- It gives a robotic mower its grip on wet grass, on slopes of 40%. The wheel must measure 220 mm over it.
- It sits on a plastic drum. Depths run from the wheel's outer face. The drum is 188.9 mm across at 3.2 mm and 188.3 mm at 35 mm.
- In front, the drum has a rim 194 mm across. Behind, a ring 199 mm across is screwed against the drum's end at 35 mm.
- Six keys stand on the drum every 60°, 1.8 mm high, from 2.7 to 30 mm deep. They narrow from 2.4 mm wide in front to 1.8 mm at the rear.
- The wheel turns at 43 rpm in both directions, carries up to 99 N, and pulls up to 64 N at the ground.
- The arch round it has a radius of 116 mm.
- Sun, rain, fertiliser.
- Yearly need: 16,000.

Grip on turf comes from edges that dig in, so the tyre is a rubber band with paddles. EPDM withstands sun and water. It is pressed as one ring.

Eighteen paddles rise 9.5 mm from the band to 220 mm overall on the drum, 38 mm apart at their tips, which leaves room for grass to fall out. Each is 2.8 mm thick at its ends and swells to 7.8 mm in the middle. The thick middle resists folding, while one side stays flat.

Three things hold the tyre without glue. Its bore is moulded 2 mm smaller in radius than the drum, a stretch of about 2%. It is 0.7 mm longer than its seat, so the rear ring clamps it. Six keyways fit over the drum's keys and take the pull.

The keyways lie under paddles, where the rubber is thickest. The band is crowned by 0.5 mm.

The stretch moves more than the bore: on the drum the outside grows by about 1.9 mm in radius. If only the bore allowed for that, the wheel would measure about 224 mm, not 220, and the tyre's front lip would stand 1.9 mm off the rim. So all but the bore is moulded 1.9 mm smaller in radius: the paddles' tips at 108.1 mm, the band's crown at 98.6 mm, the lip's inside at 95.1 mm and the keyways' floors at 94.5 mm. On the drum the tips then stand at 108.1 + 1.9 = 110 mm, which makes 220 mm across.

The part in CadQuery (millimetres):

```python
"""Tyre."""

import math
import cadquery as cq

DRAFT = 0.6
DISC_R = 97
TYRE_R = 100.5
LUG_R = 110
DISC_WALL = 3.2
DRUM_R, DRUM_END, TYRE_KEYS = 94.5, -35, 6
TYRE_STRETCH, TYRE_SQUEEZE = 2, 0.7  # on the drum's radius, and under the back ring
TYRE_GROWTH = 1.9  # so much the drum adds to every radius outside the bore
LUGS, LUG_AT, LUG_THICK, LUG_SWEEP = 18, 10, 2.8, 5


def tan(degrees):
    return math.tan(math.radians(degrees))


def rib(x0, x1, thick, z0, z1):
    """A drafted rib along x, thick at its root z0."""
    lean = abs(z1 - z0) * tan(DRAFT)
    return (
        cq.Workplane("XY", origin=((x0 + x1) / 2, 0, z0))
        .rect(x1 - x0, thick)
        .workplane(offset=z1 - z0)
        .rect(x1 - x0 - 2 * lean, thick - 2 * lean)
        .loft(ruled=True)
    )


front, back = -0.8, DRUM_END - TYRE_SQUEEZE
middle, half = (front + back) / 2, LUG_THICK / 2
seat = lambda z: DRUM_R + z * tan(DRAFT) - TYRE_STRETCH
lip, band, tip, keyway = (r - TYRE_GROWTH for r in (DISC_R, TYRE_R, LUG_R, DRUM_R + 1.9))  # radii as moulded, from those on the drum

lug = (
    cq.Workplane("YZ")
    .workplane(offset=band - 1.5)
    .moveTo(half, back)
    .threePointArc((LUG_SWEEP + half, middle), (half, front))
    .lineTo(-half, front)  # the paddle's back is flat, not hollow
    .lineTo(-half, back)
    .close()
    .extrude(LUG_R - TYRE_R + 2)
    .intersect(cq.Workplane("XY", origin=(0, 0, back)).circle(tip).extrude(front - back))
)

tyre = (
    cq.Workplane("XZ")
    .polyline([
        (seat(-DISC_WALL), -DISC_WALL),
        (lip, -DISC_WALL),
        (lip + 0.05, front),
        (band - 0.5, front),
        (band, middle),
        (band - 0.5, back),
        (seat(back), back),
    ])
    .close()
    .revolve(360, (0, 0, 0), (0, 1, 0))
)
for i in range(LUGS):
    tyre = tyre.union(lug.rotate((0, 0, 0), (0, 0, 1), LUG_AT + i * 360 / LUGS))

key = rib(DRUM_R - TYRE_STRETCH - 1, keyway, 2.5, -DISC_WALL + 0.5, DRUM_END + 4.8)
for i in range(TYRE_KEYS):
    tyre = tyre.cut(key.rotate((0, 0, 0), (0, 0, 1), LUG_AT + i * 360 / TYRE_KEYS))

result = tyre
```
